A servo's brass output journal, 4.87 mm in diameter, needs a bearing in the 1 mm thick roof of a moulded nylon turret. The roof has a 5.8 mm seat, open to the inside and 0.6 mm deep, then a 5.45 mm hole to the outside; the seat can vary by 0.05 mm either way. Under the roof, 0.2 mm away, turns a 5.3 mm collar, which must bear on this part when someone pulls at the steering arm. The side load reaches 67 N at stall and a third of that for long, in grease, at no more than 500 degrees a second. The plan is for 100,000 a year.

The nylon hole itself cannot be the bearing: it varies by more than the play that the journal can have. A turned ring with a reamed 4.9 mm bore gives 0.03 mm of play wherever the moulding ends up. It is stainless 303, which cuts freely and is harder than the brass, so the wear goes to the journal.

The bush is 1 mm long, flush with both faces of the roof. Less the chamfer, 0.9 mm bears: 67 / (4.87 x 0.9) = 15 MPa at stall.

It is stepped. The 5.84 mm foot, 0.6 mm long, presses into the seat, and a knurl holds it where the seat comes out large. The 5.4 mm nose passes the outer hole freely. The step rests on the ledge between them, so a pull on the arm seats the bush instead of pushing it out.

CAD program (FreeCAD, mm):

```python
"""Output bush."""

import FreeCAD as App
import Part
from FreeCAD import Vector

wall = 1
turret_z = 10.6
edge_break = 0.1
bush_bore = 4.9
bush_d = 5.8
bush_interference = 0.04  # in the moulded seat, as turned; the knurl on top of it is drawn plain
bush_z = turret_z - wall
bush_length = turret_z - bush_z
bush_foot = 0.6
bush_nose_d = 5.4


def turned(points):
    """Half section through (radius, z), for a revolve about z."""
    section = [Vector(r, 0, z) for r, z in points]
    return Part.Face(Part.makePolygon(section + section[:1]))


bore_r, foot_r, nose_r = bush_bore / 2, (bush_d + bush_interference) / 2, bush_nose_d / 2
bush = turned([
    (bore_r, edge_break), (bore_r + edge_break, 0), (foot_r, 0), (foot_r, bush_foot - edge_break), (foot_r - edge_break / 2, bush_foot),
    (nose_r, bush_foot), (nose_r, bush_length), (bore_r, bush_length),
]).revolve(Vector(0, 0, 0), Vector(0, 0, 1), 360)

result = bush
Part.show(result)
```
